A wheeled street machine stands on cross axles, and this leg joins one axle to one side of the frame. Measure from the point on the road under the axle's axis. The axle is a 34.9 mm tube, 408 mm up, and can be notched to seat the leg. Ahead of it, a 31.75 mm square rail slopes overhead; 73 mm in front of the axle its underside is 937 mm up and has a plumb 25.8 mm hole to take the leg, and a cabinet's front bars need an upright there. Behind, a post ends in a 31 x 44 mm steel cap, centred 187 mm back, with its underside 858 mm up. All lie in one upright plane. A kerb struck at walking pace bends the leg with an estimated 240 N m. It stands in rain and street dirt. 200 are needed a year.

The leg must reach two high points and pass under both at the axle, so I bend one tube into a lopsided U. That leaves no weld at the corners, where a kerb bends it. The tube is 25.4 x 1.6 mm, with a section modulus of 670 mm³. In S235 it would yield at 157 N m; in S355 it holds 238 N m. That is right at the estimate, so a strike has to be tested.

All three bends have a 45 mm radius, so one die and mandrel make them. The bottom run keeps 52 mm straight between its bends, enough for the 35 mm axle's saddle. The front upright is plumb for the cabinet's bars, and its top runs about 15 mm into the rail, which locates it for welding. The rear limb leans back, then turns upright for its last 36 mm and meets the cap squarely.

The part in build123d (millimetres):

```python
"""Front U leg. x runs rearward, with the axle's axis at x = -515; z is the height above the road."""

import math
from build123d import *

def xz(x, z):
    return Vector(x, 0, z)


WALL = 1.2
TUBE_D = 25.4
TUBE = {"type": "tube", "d": TUBE_D, "wall": WALL}
LEG_TUBE = {**TUBE, "wall": 1.6}
TAB = 2.28
FRONT_POST_Z = 860
FRONT_X = -588
U_Z = 427
TUBE_R = 45
FRONT_U = [xz(FRONT_X, 952), xz(FRONT_X, U_Z), xz(-458, U_Z), xz(-335, 815), xz(-335, FRONT_POST_Z - TAB)]


def rounded(points, radii, closed):
    """Lines through points, each corner rounded by its radius."""
    corners, edges = [], []
    for k, (point, radius) in enumerate(zip(points, radii)):
        if radius and (closed or 0 < k < len(points) - 1):
            a, b = ((points[i % len(points)] - point).normalized() for i in (k - 1, k + 1))
            half = math.radians(a.get_angle(b) / 2)
            reach = radius / math.tan(half)
            corners.append([point + a * reach, point + (a + b).normalized() * (radius / math.sin(half) - radius), point + b * reach])
        else:
            corners.append([point])
    for corner, following in zip(corners, corners[1:] + corners[:closed]):
        if len(corner) > 1:
            edges.append(Edge.make_three_point_arc(*corner))
        if (following[0] - corner[-1]).length > 1e-6:
            edges.append(Edge.make_line(corner[-1], following[0]))
    return Wire(edges)


def poly(*corners, r=0):
    """A face with corners (x, y), or (x, y, radius)."""
    return Face(rounded([Vector(*c[:2]) for c in corners], [c[2] if len(c) > 2 else r for c in corners], True))


def rect(x0, x1, y0, y1, r=0):
    return poly((x0, y0), (x1, y0), (x1, y1), (x0, y1), r=r)


def centred(width, height, r=0, at=(0, 0)):
    return rect(at[0] - width / 2, at[0] + width / 2, at[1] - height / 2, at[1] + height / 2, r)


def disc(d, at=(0, 0)):
    return Face(Wire.make_circle(d / 2, Plane((*at, 0))))


def profile(section):
    """The face of a stock section."""
    if section["type"] == "tube":
        return Face(disc(section["d"]).outer_wire(), [disc(section["d"] - 2 * section["wall"]).outer_wire()])
    if section["type"] == "round":
        return disc(section["d"])
    w, h, wall, r = section["w"], section["h"], section.get("wall"), section.get("r", 0)
    if section["type"] == "box":
        return Face(centred(w, h, r).outer_wire(), [centred(w - 2 * wall, h - 2 * wall, r - wall).outer_wire()])
    if section["type"] == "channel":
        return poly((-w / 2, 0), (w / 2, 0), (w / 2, h), (w / 2 - wall, h), (w / 2 - wall, wall), (wall - w / 2, wall), (wall - w / 2, h), (-w / 2, h))
    return centred(w, h, r)


def bent(section, points, radius, across=None):
    """Sweeps a section through points, with bends of one radius."""
    way = points[1] - points[0]
    with BuildSketch(Plane(points[0], x_dir=across, z_dir=way) if across else Plane(points[0], z_dir=way)) as sketch:
        add(profile(section))
    sweep(sketch.sketch, rounded(points, [radius] * len(points), False))


section = LEG_TUBE
points = FRONT_U
radius = TUBE_R
across = None

with BuildPart() as part:
    bent(section, points, radius, across)

result = part.part
```
